At 60,000 rpm and 110 W, this part joins a vacuum pump's aluminium rotor to its motor magnet and ball bearing. Measured up from the bearing's lower face, the 8 mm bore bearing fills 0 to 7 mm, clamped by an M6 oil nut that reaches down to -20 mm; the 11 mm bore magnet sits at 14 to 32 mm; the rotor's 12 mm bore runs from 35.75 to 97 mm, where an M10 x 1 nut clamps it; a catch bearing of 6 mm bore stands at 108.5 to 112 mm, and the ends have room to -25 and 115 mm. The rotor runs at up to 120 °C but may be heated to 170 °C for fitting, the catch bearing must act before 0.5 mm magnet gaps close, and the shaft must be held from below while the oil nut is turned; 2,000 a year.

Balance depends on every seat sharing one axis, so the shaft is turned with stock, hardened and ground in one holding. Steel 420 hardens for the bearing seat and for the tip that may touch down, and needs no coating in vacuum.

The rotor's grip is 12.05 mm across, 0.05 over its bore, for 29 mm above a 16 mm collar that sets the height. Heating the rotor by 150 K opens the bore 0.042 mm; chilling the shaft supplies the rest. An 11.98 mm length above the grip enters the bore before it and guides it. At 120 °C aluminium outgrows steel by about 12 x 100 x 13e-6 = 0.016 mm and spin takes more, so the grip needs a test at speed.

The 8 mm journal runs 3 mm past the bearing to centre the oil nut. The 5.7 mm tip leaves 0.15 mm in the catch bearing. A 4 mm hexagon shows below the oil nut for a spanner.

The part in OpenSCAD (millimetres):

```openscad
// Shaft. Heights count from 29 mm above the bearing's lower face, upward.

$fn = 96;

PLAY = 0.04;
SPIGOT = 8;
BEARING_BORE = 8;
BEARING_H = 7;
BEARING_Z = -29;
OIL_NUT_LONG = 20;
OIL_HEX_H = 4;
SHAFT_THREAD = 6;
THREAD_END = -43;
PILOT_LONG = 3;
TAIL = 4.7;
TAIL_HEX = 4;
DISC_T = 2.5;
ROTOR_Z = SPIGOT - DISC_T / 2;
SHAFT = 12;
SHRINK = 0.05;
GUIDE = 11.98;
MOTOR_SEAT = 11;
COLLAR = 16;
COLLAR_Z = 3;
GRIP_END = 36;
SHAFT_END = BEARING_Z - OIL_NUT_LONG - OIL_HEX_H;
JOURNAL_END = BEARING_Z - PILOT_LONG;
RECESS_Z = 68;
HUB_THREAD = 10;
HUB_THREAD_END = 75;
RUN_OUT = 2;
TOUCH = 5.7;
TOUCH_END = 84;
eps = 0.01;

// The point at distance d from p on the way to q.
function toward(p, q, d) = p + d * (q - p) / norm(q - p);

// Half section of a turned piece from its corners: [diameter, height] or [diameter, height, chamfer].
module section(corners) {
    n = len(corners);
    points = [for (c = corners) [c[0] / 2, c[1]]];
    polygon([
        for (i = [0 : n - 1])
            each len(corners[i]) > 2
                ? [for (j = [i + n - 1, i + 1]) toward(points[i], points[j % n], corners[i][2])]
                : [points[i]]
    ]);
}

module hexagon(across) {
    circle(r = across / 2 / cos(30), $fn = 6);
}

module shaft_section() {
    seat = MOTOR_SEAT - PLAY;
    grip = SHAFT + SHRINK;
    shoulder = BEARING_Z + BEARING_H;
    low = JOURNAL_END - RUN_OUT;
    high = RECESS_Z - 1 - RUN_OUT;
    section([
        [0, SHAFT_END], [TAIL, SHAFT_END], [TAIL, THREAD_END],
        [SHAFT_THREAD, THREAD_END + 0.65], [SHAFT_THREAD, low],
        [SHAFT_THREAD - 1.4, low], [SHAFT_THREAD - 1.4, JOURNAL_END],
        [BEARING_BORE, JOURNAL_END, 0.3], [BEARING_BORE, shoulder],
        [seat, shoulder], [seat, COLLAR_Z],
        [COLLAR, COLLAR_Z], [COLLAR, ROTOR_Z],
        [grip, ROTOR_Z], [grip, GRIP_END],
        [GUIDE, GRIP_END + 1], [GUIDE, high, 0.5],
        [HUB_THREAD - 1.4, high], [HUB_THREAD - 1.4, high + RUN_OUT],
        [HUB_THREAD, high + RUN_OUT], [HUB_THREAD, HUB_THREAD_END, 0.7],
        [TOUCH, HUB_THREAD_END], [TOUCH, TOUCH_END, 0.5], [0, TOUCH_END]
    ]);
}

module grinding_centre(r = 1, h = 1.7) {
    translate([0, 0, -eps])
        cylinder(r1 = r * (h + eps) / h, r2 = 0, h = h + eps);
}

difference() {
    rotate_extrude() shaft_section();

    // the tail is held while the oil feed nut is turned
    translate([0, 0, SHAFT_END - eps])
        linear_extrude(OIL_HEX_H + eps)
            difference() {
                circle(TAIL);
                hexagon(TAIL_HEX);
            }

    // grinding centres
    translate([0, 0, SHAFT_END]) grinding_centre();
    translate([0, 0, TOUCH_END]) rotate([180, 0, 0]) grinding_centre();
}
```
